- Closes the end of a hollow crosspiece in a lift's moving mast, and lets the crosspiece be screwed to the mast rail.
- The crosspiece is a steel tube, 20 mm wide and 50 mm high outside with a 3 mm wall. Its length can be cut to suit.
- The rail's web is 8 mm thick and lies flat against this part. Two M8 countersunk screws, 20 mm long, come through it, 15 mm above and below the tube's middle.
- Each end passes up to 2.7 kN vertically from the tube to the rail in lifting, and about 5.5 kN if someone cranks too hard while the carriage is locked down for the road. At the upper crosspiece the rope pulls 25 mm in front of the tube's middle, so there the load also twists the end.
- The screws must come out again for service, and there is no access inside the tube.
- Dry, dusty buildings.
- Four in each lift: 4,000 a year.

A 3 mm tube wall can't hold these threads, and no nut can be reached inside, so the end itself has to be tapped.

I saw it from 20 mm wide flat bar in S355, 50 mm high and 10 mm thick. It covers the tube's outline and is welded to its end. Two M8 threads, 30 mm apart, go right through. At 10 mm they are 1.25 diameters deep. The screws reach 12 mm past the web, so they fill the whole thread and their tips run out into the hollow tube instead of bottoming.

The two screws share 5.5 kN at worst, about 2.8 kN each across the joint. At the upper crosspiece this load acts 25 mm in front of the screws, a twist of about 138 Nm, which at 30 mm apart adds 4.6 kN sideways on each. Together that makes about 5.3 kN a screw. It is still light for M8, which shears at about 17 kN even in class 8.8.

Drilling and tapping follow welding, so heat can't pull the threads out of line with the rail's holes. The threads are masked when the crosspiece is powder coated.

CAD program (FreeCAD, mm):

```python
"""Crosspiece end."""

import FreeCAD as App
import Part
from FreeCAD import Vector

SIDES = (-1, 1)
BEAM_H = 50
CROSS_W = 20  # width of the crosspiece's tube
CROSS_END = 10
CROSS_PITCH = 30


block = Part.makeBox(
    CROSS_W, CROSS_END, BEAM_H, Vector(-CROSS_W / 2, -CROSS_END / 2, -BEAM_H / 2)
)
holes = [
    Part.makeCylinder(
        8 / 2,
        CROSS_END + 2,
        Vector(0, -CROSS_END / 2 - 1, s * CROSS_PITCH / 2),
        Vector(0, 1, 0),
    )
    for s in SIDES
]
result = block.cut(holes)
Part.show(result)
```
